- Takes the drive from a motor's pinion to the hub of a capacitor's tuning screw.
- Pinion: module 0.8, 20 degree pressure angle, placed for a wheel of 64 mm pitch diameter.
- From the hub's flat face, 58 mm in diameter: a centring spigot 15.95 mm in diameter and 3 mm high, and three M4 threads on a 27 mm circle. The screws are 10 mm long under the head and the threads 8.5 mm deep.
- The drive reverses, and must run freely without a set-up for each unit.
- Torque at this part: about 0.2 N m when tuning, 3 N m at worst against a stop.
- Indoor air, no lubrication promised.
- A batch of 1,000 covers a year.

A pitch diameter of 64 mm at module 0.8 means 80 teeth and 65.6 mm over the tips. The face is 3 mm wide. At 3 N m the tooth force is 3 / 0.032 = 94 N, which bends a tooth at roughly 91 MPa. C45 steel takes that without hardening. The same 3 mm matches the spigot's height and leaves the screws 7 mm in the hub.

The blank is laser-cut from sheet, its bore reamed to 16 mm, and the teeth hobbed from that bore so that they run true to the spigot. Both faces are flat, so the hob runs out freely. The teeth are cut 0.05 mm thin at the pitch circle for backlash.

The screw holes are 4.5 mm. Their clearance leaves the centring to the spigot alone. A 0.5 mm chamfer on the hub side of the bore keeps the gear off the spigot's corner, so it seats flat. Blackening gives some protection in dry indoor air.

CAD program (build123d, mm):

```python
"""Gear."""

import math
from build123d import *

CHAMFER = 0.5
HUB_SPIGOT_D = 16
MODULE, TEETH, GEAR_L, PRESSURE_ANGLE, BACKLASH = 0.8, 80, 3, 20, 0.05
GEAR_SCREWS = 3
GEAR_SCREW_ANGLE = 45
GEAR_PCD = 27
GEAR_HOLE = 4.5
GEAR_D = MODULE * (TEETH + 2)
GEAR_HOLES = PolarLocations(GEAR_PCD / 2, GEAR_SCREWS, GEAR_SCREW_ANGLE).locations

pitch, angle = MODULE * TEETH / 2, math.radians(PRESSURE_ANGLE)
root = pitch - 1.25 * MODULE

def flank(r, side):
    roll = math.acos(pitch * math.cos(angle) / r)
    half = (math.pi * MODULE / 2 - BACKLASH) / (2 * pitch) + (math.tan(angle) - angle) - (math.tan(roll) - roll)
    return r * math.cos(half), side * r * math.sin(half)

with BuildSketch() as tooth:
    with BuildLine():
        for side in (1, -1):
            ThreePointArc(*[flank(r, side) for r in (root, pitch, GEAR_D / 2)])
        Line(flank(GEAR_D / 2, 1), flank(GEAR_D / 2, -1))
        Polyline(flank(root, 1), (root - MODULE, 0), flank(root, -1))
    make_face()
with BuildPart() as gear:
    with BuildSketch():
        Circle(root)
        with PolarLocations(0, TEETH):
            add(tooth.sketch)
    extrude(amount=GEAR_L)
    with Locations(Rot(X=180)):
        CounterSinkHole(HUB_SPIGOT_D / 2, HUB_SPIGOT_D / 2 + CHAMFER, counter_sink_angle=90)
    with Locations(GEAR_HOLES):
        Hole(GEAR_HOLE / 2)

result = gear.part
```
